Design the shaft that joins a gearmotor to a drive wheel on a wet-cleaned hospital robot. Distances run along the axis from the outer face of the outer bearing, positive toward the wheel. Two 6001 bearings (12 × 28 × 8) sit at −24 to −16 and −8 to 0, with a sleeve between them and another from 0 to 10. The wheel's hub, bore 12 with a 4 mm keyway, runs from 10 to 42, and an end screw with a washer must clamp it. At the inner end a keyed bush, 16.03 across and 19 long, is pressed in to take the motor's shaft; the housing there has a 24 mm bore, free from −47. The wheel carries 300 N at its middle and 10 N m at peak. Volume: 40 a year.

One stepped shaft does it, turned from 303 bar, which machines freely and bears the cleaning.

The bearing seats are 12.01 mm for a light press. Beyond them the shaft drops to 11.97, so the bearings and the wheel slide on easily. A 16 mm shoulder at −24 stops the inner bearing. Behind it the head grows to 22 mm, which leaves a 3 mm wall round the 16 mm socket and 1 mm of air in the housing.

The outer end stops at 41.7, 0.3 mm inside the hub, so the washer on the M5 screw clamps the hub and not the shaft.

At the outer bearing's face the wheel bends the shaft with 300 × 26 = 7.8 N m: 46 MPa in 12 mm. The 25 mm keyway is 2.5 deep; 10 N m puts 1,670 N on its straight flank of 21 × 2.2 mm, or 36 MPa.

The part in FreeCAD (millimetres):

```python
"""Axle."""

import FreeCAD as App
import Part
from FreeCAD import Vector

LEAD_IN = 0.5
JOURNAL_PRESS = 0.01
WHEEL_X = 230
WHEEL_W = 32
DRIVE_X = (150, 208)
DRIVE_T = 4
GEARMOTOR_BOSS = (28, 2.5)
B6001 = (12, 28, 8)  # ball bearing: bore, outside, width
AXLE_D = B6001[0] + JOURNAL_PRESS
CARTRIDGE_L = 50
AXLE_SPACER = (12.2, 16, 8)
CARTRIDGE_X, BEARING_PACK = DRIVE_X[1] - DRIVE_T, 2 * B6001[2] + AXLE_SPACER[2]
PILOT_END = GEARMOTOR_BOSS[1] + 0.5 - CARTRIDGE_L
AXLE_START, AXLE_END, AXLE_HEAD, AXLE_TAP = PILOT_END + 1, WHEEL_X + WHEEL_W / 2 - CARTRIDGE_X - 0.3, 22, 12  # it ends inside the hub, which its screw clamps
AXLE_OUT = [(AXLE_HEAD, AXLE_START, LEAD_IN), (AXLE_HEAD, -BEARING_PACK - 1, LEAD_IN), (AXLE_SPACER[1], -BEARING_PACK - 1), (AXLE_SPACER[1], -BEARING_PACK),
            (AXLE_D, -BEARING_PACK), (AXLE_D, 0), (B6001[0] - 0.03, 1), (B6001[0] - 0.03, AXLE_END, LEAD_IN)]
AXLE_KEY, AXLE_KEY_Z, AXLE_KEY_SINK = (4, 25), 23.5, 2.5  # DIN 6885 key: width, length; 53 MPa in the hub's steel insert at 10 N m
AXLE_SOCKET = (16, 19)


def chamfered(outline):
    """A turned outline with its chamfers drawn out as points."""
    points = []
    for k, (d, z, *edge) in enumerate(outline):
        if not edge:
            points.append((d, z))
            continue
        face = (d - 2 * edge[0], z)
        starts = k == 0 or outline[k - 1][1] == z
        points += [face, (d, z + edge[0])] if starts else [(d, z - edge[0]), face]
    return points


def revolved(points):
    """A solid of revolution about Z from (radius, z) points."""
    corners = [Vector(r, 0, z) for r, z in points]
    section = Part.Face(Part.makePolygon(corners + corners[:1]))
    return section.revolve(Vector(0, 0, 0), Vector(0, 0, 1), 360)


def turned(outline):
    """A turned piece, solid to its axis."""
    points = [(d / 2, z) for d, z in chamfered(outline)]
    return revolved([(0, outline[0][1])] + points + [(0, outline[-1][1])])


def blind(top, thread, depth):
    """A blind tapped hole down from the top: the thread, then the tap drill's run-out and point."""
    core = thread - PITCH[thread]
    end = depth + 3 * PITCH[thread]
    outline = [(0, 0), (thread / 2, 0), (thread / 2, depth), (core / 2, depth), (core / 2, end), (0, end + 0.3 * core)]
    return revolved([(r, top - z) for r, z in outline])


PITCH = {3: 0.5, 4: 0.7, 5: 0.8, 6: 1, 8: 1.25, 12: 1.75}


def keyway(d, z, key, sink):
    x, r = d / 2 - sink, key[0] / 2
    low, high = z - key[1] / 2 + r, z + key[1] / 2 - r
    slot = Part.Wire([
        Part.LineSegment(Vector(x, r, low), Vector(x, r, high)).toShape(),
        Part.Arc(Vector(x, r, high), Vector(x, 0, high + r), Vector(x, -r, high)).toShape(),
        Part.LineSegment(Vector(x, -r, high), Vector(x, -r, low)).toShape(),
        Part.Arc(Vector(x, -r, low), Vector(x, 0, low - r), Vector(x, r, low)).toShape(),
    ])
    return Part.Face(slot).extrude(Vector(sink, 0, 0))


axle = turned(AXLE_OUT)
axle = axle.cut(Part.makeCylinder(AXLE_SOCKET[0] / 2, AXLE_SOCKET[1], Vector(0, 0, AXLE_START)))
mouth = [e for e in axle.Edges
         if isinstance(e.Curve, Part.Circle)
         and abs(e.Curve.Center.z - AXLE_START) < 1e-4
         and abs(e.Curve.Radius - AXLE_SOCKET[0] / 2) < 1e-4]
axle = axle.makeChamfer(0.3, mouth)
axle = axle.cut(blind(AXLE_END, 5, AXLE_TAP))
axle = axle.cut(keyway(B6001[0], AXLE_KEY_Z, AXLE_KEY, AXLE_KEY_SINK))

result = axle
Part.show(result)
```
